This part is the fixed frame of a flat drone motor. It holds the bearings and the wound core on the aircraft's arm. Heights run from the arm's pad toward the propeller.

- Arm: four M4 screws on a 32 mm circle, 5 mm deep.
- Bearings: two, 26 outside and 5 wide, at 2–7 and 9.5–14.5. The lower is fixed; the upper must slide at assembly. A wave washer, 22.4 × 25.8, fills 8.3–9.5.
- A 21.4 mm spacer turns between the bearings.
- Core: 78 mm bore, at 6.5–11.5, with a round 2.4 mm key standing 0.5 into the bore, midway between two screws. It runs 0.4 mm from the magnets.
- Rotor skirt: 32.6 inside, 36.6 outside, edge at 10.5.
- Three leads pass 34 mm from the axis, midway between screws.
- Loads: 91 N thrust toward the propeller, 39 N preload, 3.4 N m.
- Open to propeller wash, which must reach the coils; lowest mass.
- 1,500 a year.

The 0.4 mm air gap decides the process: both bearing seats and the core seat are turned in one chucking, so they share an axis. Spokes, pockets and threads are then milled. 7075-T6 keeps it light and holds threads; it is anodised black.

The lower seat is 25.99 for a light press, the upper 26.02 so that its ring slides. A 22 mm step between them takes the thrust and clears the spacer.

Four spokes lead from the screws to the core ring and leave the rest open to air and leads. Each is 7 wide with a 5 mm pocket, which leaves 1 mm walls and a 1 mm floor. At 3.4 N m the root sees about 10 MPa. The roots are 9.8 deep, to close the blind M4 holes, and stay 0.7 below the skirt.

The core sits on a 77.92 mm seat, leaving 0.04 a side for glue, against a shoulder at 6.5. A 2.6 mm keyway takes its key.

CAD program (CadQuery, mm):

```python
"""Base."""

import math
import cadquery as cq

MOTOR_D = 107
LEAD_IN = 0.3
BEARING_D = 26
BEARING_W = 5
LOWER_SEAT_D = BEARING_D - 0.01  # 26 M6: a light press, for the thin rings
UPPER_SEAT_D = BEARING_D + 0.02  # 26 G6: the ring slides until the wave washer has loaded the balls, and retaining compound then sets round it
LOWER_BEARING_Z = 2
STEP_Z = LOWER_BEARING_Z + BEARING_W
STEP_D = 22
SPACER_L = 2.5
UPPER_BEARING_Z = STEP_Z + SPACER_L
WAVE_H = 1.2  # as fitted
WAVE_Z = UPPER_BEARING_Z - WAVE_H
HUB_D = 30.4
HUB_END = UPPER_BEARING_Z + BEARING_W
FACE_D = 38  # flat mounting face
SLOPE_D = 66  # where the spokes' slope ends
BASE_RING_D = 79
BASE_RING_BORE = 75
BASE_RING_Z = 3.5
BASE_SPOKES = 4
BASE_SPOKE_W = 7
BASE_SPOKE_BACK = 8
BASE_ROOT_D, BASE_ROOT_BACK = 39, 9.8  # the spokes are deeper at their roots, for the mounting threads
BASE_WINDOW_R = 4.2
BASE_POCKET_W = 5
BASE_POCKET_FROM = 19
BASE_POCKET_TO = 38
BASE_POCKET_FLOOR = 7
BASE_POCKET_R = 1
MOUNT_PCD = 32  # airframe face: 4 x M4 on 32
MOUNT_THREAD = 7.3  # to the tap's tip: 5.9 of full thread, and the airframe's screws go in 5
MOUNT_DRILL = 8.4  # to the drill's shoulder
MOUNT_MOUTH = 4.4
DRILL_POINT = 140
M4, M4_CORE = 4, 3.3
SHEETS = 25
SHEET_T = 0.2
CORE_H = SHEETS * SHEET_T
CORE_Z = 6.5
CORE_BORE = 78
CORE_SEAT_D = CORE_BORE - 0.08  # glue line
KEY_D = 2.4  # round key in the bore
KEY_H = 0.5
KEY_AT = CORE_BORE / 2 - KEY_H + KEY_D / 2
KEYWAY_D = KEY_D + 0.2
KEY_ANGLE = 180 / BASE_SPOKES  # at the root of a tooth, midway between two spokes
BED_Z = CORE_Z + CORE_H


def polar(r, degrees):
    return r * math.cos(math.radians(degrees)), r * math.sin(math.radians(degrees))


def drill_point(d):
    return d / 2 / math.tan(math.radians(DRILL_POINT / 2))


def base_profile():
    """Half section of the turned base up to the back of the spokes, with the hub, as (radius, z)."""
    lower, upper, c = LOWER_SEAT_D / 2, UPPER_SEAT_D / 2, LEAD_IN
    return [
        (lower, c), (lower + c, 0), (FACE_D / 2, 0), (SLOPE_D / 2, BASE_RING_Z),
        (BASE_RING_D / 2 - c, BASE_RING_Z), (BASE_RING_D / 2, BASE_RING_Z + c), (BASE_RING_D / 2, CORE_Z),
        (CORE_SEAT_D / 2, CORE_Z), (CORE_SEAT_D / 2, BASE_SPOKE_BACK),
        (BASE_ROOT_D / 2, BASE_SPOKE_BACK), (BASE_ROOT_D / 2, BASE_ROOT_BACK),
        (HUB_D / 2, BASE_ROOT_BACK), (HUB_D / 2, HUB_END - c), (HUB_D / 2 - c, HUB_END),
        (upper + c, HUB_END), (upper, HUB_END - c), (upper, WAVE_Z),
        (STEP_D / 2, WAVE_Z), (STEP_D / 2, STEP_Z), (lower, STEP_Z),
    ]


def rim_profile():
    """Half section of the core seat behind the spokes, as (radius, z)."""
    bore, seat, c = BASE_RING_BORE / 2, CORE_SEAT_D / 2, LEAD_IN
    return [(bore, BASE_SPOKE_BACK), (seat, BASE_SPOKE_BACK), (seat, BED_Z - c), (seat - c, BED_Z), (bore, BED_Z)]


def mount_hole_profile():
    """Half section of a mounting hole: mouth, thread, core and drill point."""
    mouth, thread, core = MOUNT_MOUTH / 2, M4 / 2, M4_CORE / 2
    return [(0, 0), (mouth, 0), (thread, mouth - thread), (thread, MOUNT_THREAD), (core, MOUNT_THREAD), (core, MOUNT_DRILL), (0, MOUNT_DRILL + drill_point(M4_CORE))]


def turned(profile):
    return cq.Workplane("XZ").polyline(profile).close().revolve(360, (0, 0, 0), (0, 1, 0))


def base_window():
    """The opening between the base spokes on +X and +Y."""
    quadrant = (
        cq.Workplane("XY", origin=(BASE_SPOKE_W / 2, BASE_SPOKE_W / 2, 0))
        .box(MOTOR_D, MOTOR_D, BASE_ROOT_BACK, centered=False)
    )
    return (
        cq.Workplane("XY")
        .circle(BASE_RING_BORE / 2)
        .circle(HUB_D / 2)
        .extrude(BASE_ROOT_BACK)
        .intersect(quadrant)
        .edges("|Z")
        .fillet(BASE_WINDOW_R)
    )


def spoke_pocket(start, end, width, floor, r):
    """The room of a pocket along +X, from z = 0 to its rounded floor."""
    return (
        cq.Workplane("XY")
        .center((start + end) / 2, 0)
        .slot2D(end - start, width)
        .extrude(floor)
        .faces(">Z")
        .edges()
        .fillet(r)
    )


def at_spokes(tool, r=0):
    """One copy of the tool per spoke, turned about Z."""
    return (
        cq.Workplane("XY")
        .polarArray(r, 0, 360, BASE_SPOKES)
        .eachpoint(lambda loc: tool.val().moved(loc))
    )


window, hole = base_window(), turned(mount_hole_profile())
pocket = spoke_pocket(BASE_POCKET_FROM, BASE_POCKET_TO, BASE_POCKET_W, BASE_POCKET_FLOOR, BASE_POCKET_R)
keyway = (
    cq.Workplane("XY", origin=(0, 0, CORE_Z))
    .pushPoints([polar(KEY_AT, KEY_ANGLE)])
    .circle(KEYWAY_D / 2)
    .extrude(CORE_H)
)

result = (
    turned(base_profile())
    .cut(at_spokes(window))
    .union(turned(rim_profile()))
    .cut(at_spokes(pocket))
    .cut(at_spokes(hole, MOUNT_PCD / 2))
    .cut(keyway)
)
```
